A granulator's cutter block opens outward on a left and a right hinge. One design of moving leaf should serve both. Distances count from the horizontal pivot axis.

- Block: its outer face is 22 mm inward, with M8 threads 23 and 80 mm up.
- Pivot: a shoulder screw with an M10 thread, 16 mm long, comes through the fixed leaf from the machine's outer side. The fixed leaf stands 1 mm away on that side.
- The wall under the block has its face 22 mm inward too. The leaf must not touch it in any position.
- Opening has to end at about 127°, against the fixed leaf's flat front, which lies 23 mm outward.
- Block and cutters weigh about 21 kg, with their centre of mass about 80 mm from the axis. Both hinges share this.
- Plastic dust; opened at every colour change.
- 600 pieces a year.

Left and right hinges differ only in the side from which their screws enter. I therefore thread the pivot and stop holes right through an 18 mm leaf, and the same piece fits both. It is milled from C45 and painted.

The M10 pivot thread takes all 16 mm of its screw. Below the axis the leaf ends in an eye of 20 mm radius, which passes the wall with 2 mm to spare as the block swings.

An M8 hole, 9 mm outward and 44 mm up, holds the stop screw. Its 13 mm head reaches over the fixed leaf and meets its front at 127°, 34 mm below the axis. Each hinge then holds 21 × 9.81 × 0.08 / 2 = 8.2 N m, so the head presses with 8.2 / 0.034 = 0.24 kN at rest. A block let go at its highest point is far worse: its centre of mass falls about 60 mm, which brings 21 × 9.81 × 0.06 / 2 = 6.2 J to each stop. If the hinge gives 0.5 mm, the head meets 2 × 6.2 / 0.0005 = 25 kN, and even an M8 screw of class 12.9 shears at about 27 kN. The stop screws must therefore be of class 12.9, and the operating instructions must say that the block is lowered onto them by hand.

Two counterbored M8 holes, 23 and 80 mm up, fasten the leaf to the block. Its front slopes back toward the top, where the leaf is 20 mm deep.

CAD program (build123d, mm):

```python
"""Upper leaf."""

from math import acos, cos, degrees, radians, sin
from build123d import *

PIVOT_OUT, LEAF_T, LEAF_FRONT = 22, 18, 23
UPPER_LEAF = [(LEAF_FRONT, 0), (LEAF_FRONT, 48), (-2, 103), (-PIVOT_OUT, 103), (-PIVOT_OUT, 0)]
LONG_GRIP, SHORT_GRIP = 32, 12
UPPER_LEAF_SCREWS = [(23, LONG_GRIP), (80, SHORT_GRIP)]
PIVOT_THREAD = 10
BLOCK_STOP = (9, 44)
STOP_SCREW = 8  # its head meets the fixed leaf
CLEAR = {3: 3.4, 4: 4.5, 5: 5.5, 6: 6.6, 8: 9, 10: 11, 12: 13.5}
CAP_HEAD = {4: (7, 3), 5: (8.5, 4), 6: (10, 5), 8: (13, 6), 10: (16, 8)}  # head, key
DOWN = (Align.CENTER, Align.CENTER, Align.MAX)
CUT = Mode.SUBTRACT
X = Vector(1, 0, 0)
Y = Vector(0, 1, 0)


def polar(radius, angle):
    return radius * cos(radians(angle)), radius * sin(radians(angle))


def spot(point, way):
    """The place of a hole or fastener: way points out of the face."""
    return Plane(point, z_dir=way).location


def on_x(points, x, side):
    return [spot((x, y, z), X * side) for y, z in points]


def on_y(points, y, side):
    return [spot((x, y, z), Y * side) for x, z in points]


def drill(places, d, depth):
    with Locations(*places):
        Cylinder(d / 2, depth, align=DOWN, mode=CUT)


def counterbore(places, d, sink, depth):
    drill(places, CLEAR[d], depth)
    drill(places, CAP_HEAD[d][0] + 1, sink)


def leaf_holes(screws):
    for z, grip in screws:
        counterbore(on_y([(0, z)], LEAF_FRONT, 1), 8, LEAF_FRONT + PIVOT_OUT - grip, LEAF_FRONT + PIVOT_OUT)


eye = PIVOT_OUT - 2
back, front = polar(-eye, degrees(acos(eye / PIVOT_OUT))), polar(eye, -degrees(acos(eye / LEAF_FRONT)))
with BuildPart() as leaf:
    with BuildSketch(Plane.YZ):
        with BuildLine():
            Polyline(front, *UPPER_LEAF, back)
            ThreePointArc(back, (0, -eye), front)
        make_face()
    extrude(amount=LEAF_T / 2, both=True)
    leaf_holes(UPPER_LEAF_SCREWS)
    drill(on_x([(0, 0)], LEAF_T / 2, 1), PIVOT_THREAD, LEAF_T)
    drill(on_x([BLOCK_STOP], LEAF_T / 2, 1), STOP_SCREW, LEAF_T)

result = leaf.part
```
